A robot's wrist swings in a fork. On one side a 25 × 37 × 7 ball bearing on the wrist's journal carries it, and this part holds that bearing in the fork. Datum: the prong's outer face, z outward.

The prong has a 50 mm through bore and six M3 threads on a 57 mm circle. The bearing's outer ring lies from z = −7.5 to −0.5. A shim of 37 × 30, about 0.5 mm thick, goes outside it and is picked to remove end play. The opposite joint already fixes the swing axis, so the bearing must be free to settle sideways by 0.1 mm before it is fixed.

The journal, 25 mm across, goes on outward to z = 6, and a belt runs past from z = 9. Loads: 150 N radial and 70 N axial. 1,000 are needed a year.

If this part fitted the prong's bore closely, it would force the bearing off the axis that the other side has set. So its body is 49.7 mm in the 50 mm bore, and the six screw holes are 3.4 mm for M3. It centres itself on the bearing, and then the screws are tightened. Friction holds it: six M3 at about 2 kN each give 6 × 2 × 0.15 = 1.8 kN, against 150 N.

The bearing's seat is 36.99 mm, a light press, and runs the full depth from z = −8 to 0. There a lip with a 33 mm bore backs the shim. It leaves 4 mm all round the turning journal.

The flange is 63 mm across and only 3 mm thick. With 3 mm screw heads on it the stack ends at z = 6, well short of the belt.

The part is round and lightly loaded, so I turn it from 6061 bar, with seat and body in one chucking, and drill the holes in a jig.

The model, in CadQuery:

```python
"""Support cap. z points outward and counts from the fork's middle: the prong's outer face is at z = 45."""

import cadquery as cq

CLEAR = {3: 3.4, 4: 4.5, 5: 5.5, 6: 6.6, 8: 9}
BREAK = 0.3  # chamfer of turned edges
GRIP = 0.008  # interference of the bearing's outer ring in its seat

SPLINE = 50
BEARINGS = {"6805": (25, 37, 7)}
FORK_SIDE = 45
CAP, CAP_BOLTS = 63, (57, 6)  # of the two caps that close the fork's seats
SUPPORT_AT = 37.5

start, end = SUPPORT_AT - 0.5, FORK_SIDE + 3
spigot = (SPLINE - 0.3) / 2
flange = CAP / 2
seat = (BEARINGS["6805"][1] - GRIP) / 2
bore = 33 / 2

# (radius, z) up the outside and back down the bore, with every standing edge chamfered
profile = [
    (spigot - BREAK, start),
    (spigot, start + BREAK),
    (spigot, FORK_SIDE),
    (flange - BREAK, FORK_SIDE),
    (flange, FORK_SIDE + BREAK),
    (flange, end - BREAK),
    (flange - BREAK, end),
    (bore + BREAK, end),
    (bore, end - BREAK),
    (bore, FORK_SIDE + BREAK),
    (bore + BREAK, FORK_SIDE),
    (seat, FORK_SIDE),
    (seat, start + BREAK),
    (seat + BREAK, start),
]

circle, count = CAP_BOLTS
result = (
    cq.Workplane("XZ")
    .polyline(profile)
    .close()
    .revolve(360, (0, 0, 0), (0, 1, 0))
    .faces(">Z")
    .workplane(origin=(0, 0, 0))
    .polarArray(circle / 2, 0, 360, count)
    .hole(CLEAR[3])
)
```
